Two of these hold a tilting camera between the decks of a racing drone. Measure x forward from the craft's centre and y up from the lower deck's top face, in mm.

- Pillars hold the decks 30.00 apart. Both decks are 2 thick, with slots of 7 x 1.7 with round ends, centred at x = 35 and 66.
- The plate must not rattle, and must go in without screws to the decks.
- The camera is 22 wide and pivots on an M2 screw at (58, 16), which also clamps it.
- A second M2 stud on the camera, 6.5 from the pivot, stands 1 out from its side. With the camera level it lies 62 degrees above the forward direction.
- The tilt must stop at level and at 45 degrees up.
- Pillars of 5 diameter stand at x = 27.5 and 72.5.
- 4,000 a year.

With no screws to the decks, the decks themselves must grip the plate. It is 30.04 mm high between its shoulders, 0.04 more than the pillars, so tightening the decks clamps it. Four tabs, 6.1 mm long and 1.9 mm high, centre in the round-ended slots and stay below the decks' outer faces. Round reliefs at the tabs' inner corners let the shoulders seat flat.

The part is milled from 1.5 mm 7075-T6 sheet. That thickness enters the 1.7 mm slot with 0.1 mm a side, and it swallows the 1 mm stud.

The stud rides in an arc slot 2.4 mm wide at 6.5 mm radius. The slot's centre line is 1.8 degrees short at each end to allow for the play round a 2 mm stud, so the camera stops at 0 and 45 degrees. A 2.2 mm hole takes the pivot screw. Three windows lighten the plate. Friction alone holds the angle between the stops, so a crash may shift it.

CAD program (FreeCAD, mm):

```python
"""Side plate."""

import math
import FreeCAD as App
import Part
from FreeCAD import Vector

M2 = 2
M2_HOLE = 2.2
SIDE_T = 1.5
STANDOFF_L = 30
WINDOW_R = 1  # corners of all windows
TABS, TAB_L, TAB_H, TAB_RELIEF = (35, 66), 6.1, 1.9, 1.8
SIDE_H = STANDOFF_L + 0.04  # the decks clamp the side plates
SIDE_NOSE = TABS[1] + TAB_L / 2
PIVOT_Y, PIVOT_H = -58, 16
SIDE_FRONT = [(SIDE_NOSE, 2.5, 2), (62.5, 10.8, 2), (62.5, 14.6, 1.2), (66, 16.8, 1), (66, 22, 2), (65, 24.5, 3), (SIDE_NOSE, 28, 1)]
SIDE_WINDOWS = [[(46.5, 6), (58.5, 6), (53, 15)], [(39.5, 26.5), (47, 16.5), (53, 26.5)], [(36, 10), (45.5, 10), (39, 18.5)]]
SIDE_ARC_R, SIDE_ARC_FROM, SIDE_ARC_W = 6.5, 62, 2.4  # the slot for the camera's stud
CAMERA_TILT_MAX = 45


def rounded(corners, radius=WINDOW_R):
    """A face through the corners (x, y) or (x, y, radius)."""
    points = [Vector(c[0], c[1], 0) for c in corners]
    bends = []  # start, middle and end of each corner
    for i, p in enumerate(points):
        r = corners[i][2] if len(corners[i]) > 2 else radius
        if r == 0:
            bends.append((p, p, p))
            continue
        a = (points[i - 1] - p).normalize()
        b = (points[(i + 1) % len(points)] - p).normalize()
        half = a.getAngle(b) / 2
        t = r / math.tan(half)
        middle = p + (a + b).normalize() * (r / math.sin(half) - r)
        bends.append((p + a * t, middle, p + b * t))
    edges = []
    for i, (start, middle, end) in enumerate(bends):
        last = bends[i - 1][2]
        if last.distanceToPoint(start) > 1e-6:
            edges.append(Part.LineSegment(last, start).toShape())
        if start.distanceToPoint(end) > 1e-6:
            edges.append(Part.Arc(start, middle, end).toShape())
    return Part.Face(Part.Wire(edges))


def polar(r, angle):
    return Vector(r * math.cos(math.radians(angle)), r * math.sin(math.radians(angle)), 0)


def arc_slot(center, r, start, size, width):
    """A face along an arc, with round ends."""
    end, w = start + size, width / 2
    inner_start, outer_start = center + polar(r - w, start), center + polar(r + w, start)
    inner_end, outer_end = center + polar(r - w, end), center + polar(r + w, end)
    arcs = [
        Part.Arc(outer_start, center + polar(r + w, start + size / 2), outer_end),
        Part.Arc(outer_end, center + polar(r, end) + polar(w, end + 90), inner_end),
        Part.Arc(inner_end, center + polar(r - w, start + size / 2), inner_start),
        Part.Arc(inner_start, center + polar(r, start) + polar(w, start - 90), outer_start),
    ]
    return Part.Face(Part.Wire([a.toShape() for a in arcs]))


rear, front = TABS[0] - TAB_L / 2, SIDE_NOSE
inner = (TABS[0] + TAB_L / 2, TABS[1] - TAB_L / 2)
play = math.degrees((SIDE_ARC_W - M2) / 2 / SIDE_ARC_R)


def deck(height, out):
    """The tabs and the edge between them, with a round relief beside each tab."""
    r = TAB_RELIEF / 2
    top = height - math.copysign(r, out)
    left, right = inner[0] + TAB_RELIEF, inner[1] - TAB_RELIEF
    return [
        (rear, height + out, 0.4), (inner[0], height + out, 0.4),
        (inner[0], top, r), (left, top, r), (left, height, 0),
        (right, height, 0), (right, top, r), (inner[1], top, r),
        (inner[1], height + out, 0.4), (front, height + out, 0.4),
    ]


up = Vector(0, 0, SIDE_T)
pivot = Vector(-PIVOT_Y, PIVOT_H, 0)

plate = rounded(deck(0, -TAB_H) + SIDE_FRONT + deck(SIDE_H, TAB_H)[::-1]).extrude(up)
cuts = [rounded(w).extrude(up) for w in SIDE_WINDOWS]
cuts.append(Part.makeCylinder(M2_HOLE / 2, SIDE_T, pivot))
cuts.append(arc_slot(pivot, SIDE_ARC_R, SIDE_ARC_FROM + play, CAMERA_TILT_MAX - 2 * play, SIDE_ARC_W).extrude(up))

result = plate.cut(cuts).removeSplitter()
Part.show(result)
```
